Design the tube that joins the two end caps of an electric cylinder and guides its piston; 2,000 are needed a year. The piston is 48 mm long, travels 100 mm and runs on rings 31.85 mm in diameter. At each end allow 5 mm of overrun, a 3 mm buffer and a cap pilot 31.9 mm in diameter and 4 mm long. Four M6 screws on a 32.5 mm square hold each cap, entering the tube by up to 15.5 mm. Two opposite keys on the piston, 4 mm wide and reaching 17.8 mm from the axis, stop it turning against 0.19 N m; their angle is free. Magnetic switches, 5 mm wide and 5.2 mm high, must drop in from outside at any height and sense a magnet in the piston. The axial load is 300 N, the caps are 46 mm square, and the air is dry and indoors.

Length follows from the stack: 100 + 48 + 2 x (4 + 3 + 5) = 172 mm. The section is the same all along and the switches need a non-magnetic wall, so I extrude it in 6063-T6, 45.5 mm square. The ends are faced and the bore is honed to 32 mm.

Each face has two T-slots with 5.3 mm mouths and 1.5 mm lips, which let a switch in and give its clamp a hold. The wall left between slot and bore is 1.9 mm.

The keyways are broached on a diagonal, 4.15 mm wide and out to 18 mm from the axis. In the middle of a face they would leave only 1.2 mm to the slots on either side; toward the corner, 2.0 mm remains to the M6 thread. Each key carries about 0.19 / (2 x 0.017) = 6 N.

The screw channels are extruded at tapping size and threaded 18 mm deep, beyond the longest screw.

The part in build123d (millimetres):

```python
"""Barrel."""

from build123d import *

TAP_DRILL = {2: 1.6, 2.5: 2.05, 3: 2.5, 4: 3.3, 6: 5}
LEAD_IN = 0.5
DOWN = (Align.CENTER, Align.CENTER, Align.MAX)
SQUARE, SCREW_SQUARE, BORE = 45.5, 32.5, 32
CORNERS = [(sx * SCREW_SQUARE / 2, sy * SCREW_SQUARE / 2) for sx, sy in ((1, 1), (-1, 1), (-1, -1), (1, -1))]
BARREL_L = 172
SLOT_X, SLOT_MOUTH, SLOT_W, SLOT_DEPTH, SLOT_LIP = 6.4, 5.3, 6.4, 5.2, 1.5  # T-slots for size 8 cylinder switches
VALLEY_X, VALLEY_W, VALLEY_DEPTH = 12.7, 2.6, 3
LAND_LINE_X, LAND_LINE_DEPTH = 2, 0.2
KEYWAY_W, KEYWAY_R, KEYWAY_CORNER_R, KEY_ANGLES = 4.15, 18, 0.4, (45, 225)
BARREL_THREAD = 18


def half_section(*corners):
    """The sketch to revolve about Z. Corners are (diameter, z), or (diameter, z, chamfer)."""
    spots = [Vector(c[0] / 2, c[1]) for c in corners]
    points = []
    for k, corner in enumerate(corners):
        if len(corner) == 2:
            points.append(spots[k])
        else:
            points += [spots[k] + (spots[n % len(spots)] - spots[k]).normalized() * corner[2] for n in (k - 1, k + 1)]
    with BuildSketch(Plane.XZ) as section:
        with BuildLine():
            Polyline(*points, close=True)
        make_face()
    return section.sketch


def facing(at, way):
    """A place whose Z points that way."""
    return Location(Plane(origin=at, z_dir=way))


def barrel_section(stock=0):
    """The extrusion, with that stock on the bore's wall and twice as much on the keyways' sides and ends."""
    face = SQUARE / 2
    with BuildSketch() as grooves:
        with Locations(*[(s * SLOT_X, face) for s in (-1, 1)]):
            Rectangle(SLOT_MOUTH, 2 * SLOT_LIP + 1)
        with Locations(*[(s * SLOT_X, face - (SLOT_LIP + SLOT_DEPTH) / 2) for s in (-1, 1)]):
            RectangleRounded(SLOT_W, SLOT_DEPTH - SLOT_LIP, 0.5)
        with Locations(*[(s * VALLEY_X, face) for s in (-1, 1)]):
            SlotOverall(2 * VALLEY_DEPTH, VALLEY_W, rotation=90)
    with BuildSketch() as section:
        RectangleRounded(SQUARE, SQUARE, (SQUARE - SCREW_SQUARE) / 2)
        for angle in range(0, 360, 90):
            add(grooves.sketch, rotation=angle, mode=Mode.SUBTRACT)
        on_faces = [v for v in section.vertices() if abs(max(abs(v.X), abs(v.Y)) - face) < 1e-6 and min(abs(v.X), abs(v.Y)) < SCREW_SQUARE / 2 - 1]
        fillet([v for v in on_faces if min(abs(v.X), abs(v.Y)) > SLOT_X + SLOT_W / 2], 0.9)
        fillet([v for v in section.vertices() if abs(max(abs(v.X), abs(v.Y)) - face) < 1e-6 and min(abs(v.X), abs(v.Y)) < SLOT_X + SLOT_W / 2], 0.4)
        with PolarLocations(face, 4):
            with GridLocations(1, 2 * LAND_LINE_X, 1, 2):
                RegularPolygon(LAND_LINE_DEPTH, 4, mode=Mode.SUBTRACT)
        Circle(BORE / 2 - stock, mode=Mode.SUBTRACT)
        RectangleRounded(2 * (KEYWAY_R - 2 * stock), KEYWAY_W - 4 * stock, KEYWAY_CORNER_R, rotation=KEY_ANGLES[0], mode=Mode.SUBTRACT)
        with Locations(*CORNERS):
            Circle(TAP_DRILL[6] / 2, mode=Mode.SUBTRACT)
    return section.sketch


with BuildPart() as barrel:
    extrude(barrel_section(), BARREL_L)
    revolve(half_section((0, 0), (BORE + 2 * LEAD_IN, 0), (BORE, LEAD_IN), (BORE, BARREL_L - LEAD_IN), (BORE + 2 * LEAD_IN, BARREL_L), (0, BARREL_L)), Axis.Z, mode=Mode.SUBTRACT)
    with Locations(*[facing((x, y, z), (0, 0, way)) for x, y in CORNERS for z, way in ((0, -1), (BARREL_L, 1))]):
        Cylinder(3, BARREL_THREAD, align=DOWN, mode=Mode.SUBTRACT)

result = barrel.part
```
